The nose of a floor robot rests on a small swivelling caster. This brief is for the roller in its fork.

- Axle: a fixed steel pin, 3 mm in diameter, 12 mm above the floor.
- The fork leaves a tunnel 18.8 mm wide at its mouth, 4.5 mm above the floor, with 12.8 mm of radius round the pin. Its walls close in by 0.6° on each side toward the roof, and seen from above its corners are rounded to 4 mm.
- The fork trails by 10 mm and swings round whenever the robot turns, so the roller must twist on the spot without scuffing the floor.
- Load: about 5 N in normal running, 20 N when the nose comes down off a sill.
- Speed: 0.3 m/s.
- Hair, grit and damp get in. It will not be greased again.
- Hard floors must not be marked.

Production is 300,000 a year.

With no grease and a steel pin, acetal is the natural choice: it slides on steel by itself and hardly swells in damp. So the roller needs no bearing.

The pin's height sets the diameter at 24 mm. The shape is a barrel, 12 mm in radius at the middle and about 1.4 mm less near the ends. It therefore touches a hard floor in a short patch at its middle and twists easily when the fork swings. At 18 mm long it is 0.4 mm shorter at each side than the tunnel's mouth, but the tunnel's taper and rounded corners leave less play than that: about 0.15 mm at each side at the pin's height, where the roller's end edges come nearest the corners, and 0.2 mm at its top. It still clears, with little to spare.

A solid barrel would sink as it cooled. Ring-shaped recesses from both ends leave a rim, a hub and a 2 mm web between them. The mould parts at the widest place, over that web, and each half draws its own recess. The bore tapers from 3.4 mm at the ends to 3.2 mm at the middle, so the pin bears directly under the crown, where the load comes in.

The model, in build123d:

```python
"""Caster roller, drawn standing on end: the pin's axis is z, and the roller's middle is at the origin."""

from functools import cache
from math import acos, sin, tan
from build123d import *

DRAFT = 0.6
CORNER = 0.9
CASTER_R = 12
CASTER_HALF = 9


def disc(r, at=(0, 0)):
    return Face(Wire.make_circle(r)).moved(Pos(at[0], at[1]))


def outline(*arcs):
    """A face bounded by points and three-point arcs, joined by straight lines."""
    edges = []
    for this, following in zip(arcs, [*arcs[1:], arcs[0]]):
        if len(this) == 3:
            edges.append(Edge.make_three_point_arc(*this))
        if (Vector(this[-1]) - Vector(following[0])).length > 1e-5:
            edges.append(Edge.make_line(this[-1], following[0]))
    face = Face(Wire(edges))
    return face if face.normal_at().Z > 0 else -face


def polygon(*corners):
    """Corners (x, y), or (x, y, radius) where they are rounded."""
    arcs = []
    for before, corner, after in zip([corners[-1], *corners], corners, [*corners[1:], corners[0]]):
        at = Vector(corner[:2])
        if len(corner) < 3 or not corner[2]:
            arcs.append([at])
            continue
        a, b = (Vector(before[:2]) - at).normalized(), (Vector(after[:2]) - at).normalized()
        half, r = acos(a.dot(b)) / 2, corner[2]
        arcs.append([at + a * (r / tan(half)), at + (a + b).normalized() * (r / sin(half) - r), at + b * (r / tan(half))])
    return outline(*arcs)


def prisms(sketches, start, end, slope=DRAFT, plane=Plane.XY, radius=0):
    """Sketches extruded from start to end, narrowing by the draft as they go. radius rounds the edges at the end."""
    way, solids = Vector(0, 0, 1 if end > start else -1), []
    for face in [f for s in (sketches if isinstance(sketches, list) else [sketches]) for f in s.faces()]:
        solid = extrude(face.moved(Pos(0, 0, start)), abs(end - start), dir=way, mode=Mode.PRIVATE).solid()
        if slope:
            solid = solid.draft([f for f in solid.faces() if abs(f.normal_at().Z) < 0.5], Plane((0, 0, start), z_dir=way), slope)
        if radius:
            solid = solid.fillet(radius, solid.edges().filter_by_position(Axis.Z, end - 0.01, end + 0.01))
        solids.append(solid.moved(plane.location))
    return solids


def turned(*profile, at=(0, 0)):
    """A profile of (r, z) corners revolved about an upright axis."""
    return revolve(polygon(*profile).moved(Rot(0, 0, -80) * Plane.XZ.location), Axis.Z, mode=Mode.PRIVATE).solid().moved(Pos(at[0], at[1]))


def pocket(sketches, mouth, floor, slope=DRAFT, plane=Plane.XY, radius=0):
    add(prisms(sketches, mouth, floor, slope, plane, radius), mode=Mode.SUBTRACT)


CASTER_PIN = (3, 24)


@cache
def make_caster_roller():
    with BuildPart() as part:
        add(turned((0, -CASTER_HALF), (CASTER_R - 1.4, -CASTER_HALF, 1), (CASTER_R + 0.12, 0, 10), (CASTER_R - 1.4, CASTER_HALF, 1), (0, CASTER_HALF)))
        for side in (1, -1):
            pocket(disc(CASTER_R - 3.2) - disc(3.4), side * CASTER_HALF, side, 1, radius=CORNER)
            pocket(disc(CASTER_PIN[0] / 2 + 0.2), side * CASTER_HALF, 0)
    return part.part


result = make_caster_roller()
```
